The shaft links rotor, bearings and propeller in a quadcopter motor running at up to 40,000 rpm. Heights are from the motor's mounting face:

- Bearings with 4 mm bores at 1.5 to 5.5 mm and 7.2 to 11.2 mm. Their inner rings are 5.6 mm outside, and the fixed outer rings begin at 5.8 mm.
- Aluminium rotor hub: 6.5 mm bore, from 12.6 to 16 mm. Its top is the propeller's seat.
- Propellers have 5 mm bores and hubs up to 8 mm thick, under an M5 locknut 6 mm high.
- Below the lower bearing come a 0.3 mm shim and an O-ring that needs 0.75 mm of room. A washer and an M2.5 screw close them in, and the screw must tighten against the shaft, not the O-ring.
- The propeller pulls upward with 10.3 N, and blades strike the ground.

4,000 shafts are needed each year.

Blade strikes bend shafts and the bearings need a true journal, so this is hardened stainless steel 420, turned and then ground.

The journal is 3.99 mm, a sliding fit in the bearings. It ends at 1.5 − 0.3 − 0.75 = 0.45 mm, so the washer stops on steel and leaves the O-ring its 0.75 mm. The end has an M2.5 thread 5.5 mm deep.

Above the upper bearing a 5.4 mm nose rests on the 5.6 mm inner ring and cannot touch the outer one. Then comes an 8.5 mm flange, 1 mm thick, under the rotor hub. The 6.525 mm seat is pressed into the hub from below. Tightening the propeller nut pulls the flange against the hub, so that the joint does not depend on the press fit alone. For this the seat ends at 15.8 mm, 0.2 mm below the hub's top. A seat level with the top could, with ±0.05 mm on the length of each part, stand 0.1 mm proud and take the nut's load itself; this one stays at least 0.1 mm below.

The M5 end stands 14 mm above the hub's top: 8 mm of propeller and 6 mm of nut. A 2.5 mm bore, 9 mm deep, lightens the tip.

CAD program (CadQuery, mm):

```python
"""Motor shaft. Pressed into the bell from below, so that the propeller nut draws its flange against the hub."""

import cadquery as cq

M2_5 = 2.5
M5 = 5
BASE_H = 11.2
BEARING_BORE = 4
LOWER_BEARING_Z = 1.5
LEAD_IN = 0.3
SHAFT_PRESS = 0.025
SEAT_Z = 16
SEAT_TOP = SEAT_Z - 0.2  # below the hub's top, so that the propeller presses on the hub alone
HUB_Z = 12.6
HUB_BORE = 6.5
FLANGE_D, NOSE_D, NOSE_H = 8.5, 5.4, 0.4  # under the hub
JOURNAL_PLAY = 0.01
SHIM_T = 0.3
O_RING_ROOM = 0.75
SHAFT_Z = LOWER_BEARING_Z - SHIM_T - O_RING_ROOM
SHAFT_TOP = SEAT_Z + 14
SHAFT_BORE_D, SHAFT_BORE_DEPTH, END_THREAD = 2.5, 9, 5.5


def half_section(corners):
    """The section of a round piece from corners (r, z)."""
    return cq.Workplane("XZ").polyline(corners).close()


journal_r, seat_r, flange_z = (BEARING_BORE - JOURNAL_PLAY) / 2, (HUB_BORE + SHAFT_PRESS) / 2, BASE_H + NOSE_H
shaft = half_section([
    (0, SHAFT_Z), (journal_r - 0.2, SHAFT_Z), (journal_r, SHAFT_Z + 0.2), (journal_r, BASE_H), (NOSE_D / 2, BASE_H), (NOSE_D / 2, flange_z),
    (FLANGE_D / 2, flange_z), (FLANGE_D / 2, HUB_Z), (seat_r, HUB_Z), (seat_r, SEAT_TOP - LEAD_IN), (seat_r - LEAD_IN, SEAT_TOP),
    (M5 / 2, SEAT_TOP), (M5 / 2, SHAFT_TOP - 0.5), (M5 / 2 - 0.5, SHAFT_TOP), (0, SHAFT_TOP)]).revolve(360, (0, 0, 0), (0, 1, 0))
shaft = shaft.cut(cq.Workplane("XY", origin=(0, 0, SHAFT_TOP)).circle(SHAFT_BORE_D / 2).extrude(-SHAFT_BORE_DEPTH))

# for the end screw
end = cq.Workplane("XY", origin=(0, 0, SHAFT_Z))
shaft = shaft.cut(end.circle(M2_5 / 2).extrude(END_THREAD))
shaft = shaft.cut(end.circle((M2_5 - 0.45) / 2).extrude(END_THREAD + 1.5))

result = shaft
```
